Cables pass through the middle of a robot's elbow joint, inside a motor shaft that spins at up to 6,700 rpm. This part keeps them off it.

Depths from the joint's output face:
- 0 to 13 mm: hub of the slow output, bore 23.06 mm. The part is held here and turns with it.
- 14 to 138 mm: spinning shaft, bore 25 mm. No contact is allowed.
- 139 to 142 mm: fixed encoder, bore 26 mm. Cables must be guided past its back.

The bundle has one cable of 7 mm, three of 6 and one of 3.6, and needs a clear 20 mm. It twists with the joint, by up to 152.5° each way, and may press sideways with 20 N at the free end. Nothing may cut into the cables' sleeves. Yearly need: 30.

Only 25 mm of bore is there for both running gap and cables, so the wall has to be thin and stiff. Stainless precision tube of 23 × 1 mm leaves 1 mm to the spinning shaft all round, and a 21 mm bore for the bundle.

The tube is held at one end only, bonded into the 13 mm long hub. The other 130 mm stand free. With 20 N at the tip it bends by 20 × 130³ / (3 × 193,000 × 4,190) = 0.02 mm, which is little of the 1 mm gap. A plastic tube of that wall would bend many times more.

Lean in the bond counts for more. The hub's bore is 0.06 mm wider than the tube, so the tube can set askew in it. At the shaft's rear end, 125 mm beyond the hub, it is then off centre by 0.03 + 125 × 0.06 / 13 = 0.6 mm, and a tube 0.05 mm under size could touch the shaft. So three plastic strips, 0.9 mm thick, are pushed in between tube and shaft from the free end while the bond sets, and are then drawn out.

It is 143 mm long and ends 1 mm behind the encoder, so the cables can't touch the encoder's edge.

Both mouths are flared inside, from 21 to 22.2 mm over 1.2 mm, since the cables twist there and would chafe on a square edge. Bought tube is faced to length and flared; nothing else is machined.

The part in build123d (millimetres):

```python
"""Cable tube 25."""

import math
from collections import namedtuple
from build123d import *

Drive = namedtuple("Drive", "size length flange flange_t body circle bolts bolt bolt_length output out_circle out_bolts out_bolt out_length floor "
                            "housing stator stator_bore stator_length rotor_length shaft land rotor_seat shaft_bore tube bearing brake seal wall dowel")
MEDIUM = Drive(25, 48, 107, 10, 86, 96, 10, 5, 30, 62, 46, 8, 6, 25, 12, 84, 70, 44, 34, 22, 30, 28, 35, 25, 23, (30, 42, 7, 33.8), 20, (145, 165), 12, 5)
END_SHIELD = 9
STATOR_START = 16
ENCODER_HEAD = 3
ENCODER_STANDOFF = 8


def outline(corners):
    """A face in XY with these corners; a third number rounds its corner."""
    points, edges = [Vector(c[0], c[1]) for c in corners], []
    stops = []
    for k, corner in enumerate(corners):
        here, radius = points[k], corner[2] if len(corner) > 2 else 0
        back, ahead = (points[k - 1] - here).normalized(), (points[(k + 1) % len(points)] - here).normalized()
        half = math.radians(back.get_angle(ahead)) / 2
        stops.append([here + back * (radius / math.tan(half)), here + (back + ahead).normalized() * (radius / math.sin(half) - radius), here + ahead * (radius / math.tan(half))] if radius else [here])
    for stop, following in zip(stops, stops[1:] + stops[:1]):
        edges += [Edge.make_three_point_arc(*stop)] if len(stop) == 3 else []
        edges += [Edge.make_line(stop[-1], following[0])] if (stop[-1] - following[0]).length > 1e-4 else []
    return Face(Wire(edges))


def turned(profile, mode=Mode.ADD, place=Location()):
    """Feature: a profile of radius and height, revolved about the place's z."""
    add(place * Solid.revolve(Plane.XZ * outline(profile), 360, Axis.Z), mode=mode)


def housing_end(d):
    return -d.length - STATOR_START - d.stator_length - 4


def brake_end(d):
    return housing_end(d) - END_SHIELD - d.brake


def encoder_face(d):
    return brake_end(d) - ENCODER_STANDOFF


def tube_end(d):
    return encoder_face(d) - ENCODER_HEAD - 1


d = MEDIUM

outer, inner, end, flare = d.tube / 2, d.tube / 2 - 1, tube_end(d), 0.6
with BuildPart() as tube:
    turned([(inner + flare, end), (outer, end), (outer, 0), (inner + flare, 0), (inner, -2 * flare), (inner, end + 2 * flare)])

result = tube.part
```
